The lid of a spraying robot is held shut by two sliding bolts. Each bolt, 8 mm in diameter, moves 12 mm outward over the top of the body's side wall and has to be caught there. Design the catch.

When shot, the bolt's end stands 10 mm outside the wall's outer face; drawn back, it lies 2 mm inside it. The bolt's axis is 36 mm above a pair of 4.1 mm holes in the wall, 18 mm apart. The wall is 1.5 mm painted steel. A foam seal pushes the lid up lightly, and the lid should not rattle. Lengthways, lid and body may be 2 mm out of line. Allow 200 N upward on one bolt. It gets rain and disinfectant, and fingers pass close by. 80 a year.

The wall's outer face is flat and the bolt crosses its plane, so a flat leaf riveted on the outside is enough, with no bend. It is 2 mm 304, laser cut and tumbled to take off the sharp edges. It needs no paint for the bolt to scrape away. With the bolt shot, 8 mm of it stands beyond the leaf.

The opening is a slot, 13 mm long and 8.6 high. That gives at least 2.2 mm each way along the body for misalignment, but only 0.6 mm in height, so the seal keeps the bolt against the top edge and the lid stays quiet.

Above the slot 5.7 mm of metal remains. Under 200 N that strip sees about 30 MPa. The leaf is 36 mm wide and 55 high, with 4 mm corner radii. Its two rivet holes are 4.1 mm, 9 mm above the lower edge.

The model, in FreeCAD:

```python
"""Keeper. Origin on the bolt's axis."""

import FreeCAD as App
import Part
from FreeCAD import Vector

SIDES = (1, -1)  # right, left
seal_gap = 2
lid_t = 2
leaf_t = 2
rivet_drop = 24
keeper_rivets = 9
bolt_d = 8
bolt_rise = 8


def slot(length, width, height):
    """A slot along X, centred on the origin, from its overall length."""
    r = width / 2
    x = length / 2 - r
    wire = Part.Wire([
        Part.LineSegment(Vector(-x, -r, 0), Vector(x, -r, 0)).toShape(),
        Part.Arc(Vector(x, -r, 0), Vector(x + r, 0, 0), Vector(x, r, 0)).toShape(),
        Part.LineSegment(Vector(x, r, 0), Vector(-x, r, 0)).toShape(),
        Part.Arc(Vector(-x, r, 0), Vector(-x - r, 0, 0), Vector(-x, -r, 0)).toShape(),
    ])
    return Part.Face(wire).extrude(Vector(0, 0, height))


def holes(shape, points, d):
    """Through holes along Z."""
    for x, y in points:
        shape = shape.cut(Part.makeCylinder(d / 2, leaf_t + 2, Vector(x, y, -1)))
    return shape


drop = rivet_drop + seal_gap + lid_t + bolt_rise
part = Part.makeBox(36, drop + 9 + 10, leaf_t, Vector(-18, -drop - 9, 0))
corners = [e for e in part.Edges if abs(e.CenterOfMass.z - leaf_t / 2) < 1e-4]
part = part.makeFillet(4, corners)
bolt_slot = slot(bolt_d + 5, bolt_d + 0.6, leaf_t + 2)
part = part.cut(bolt_slot.translated(Vector(0, 0, -1)))
part = holes(part, [(t * keeper_rivets, -drop) for t in SIDES], 4.1)

result = part
Part.show(result)
```
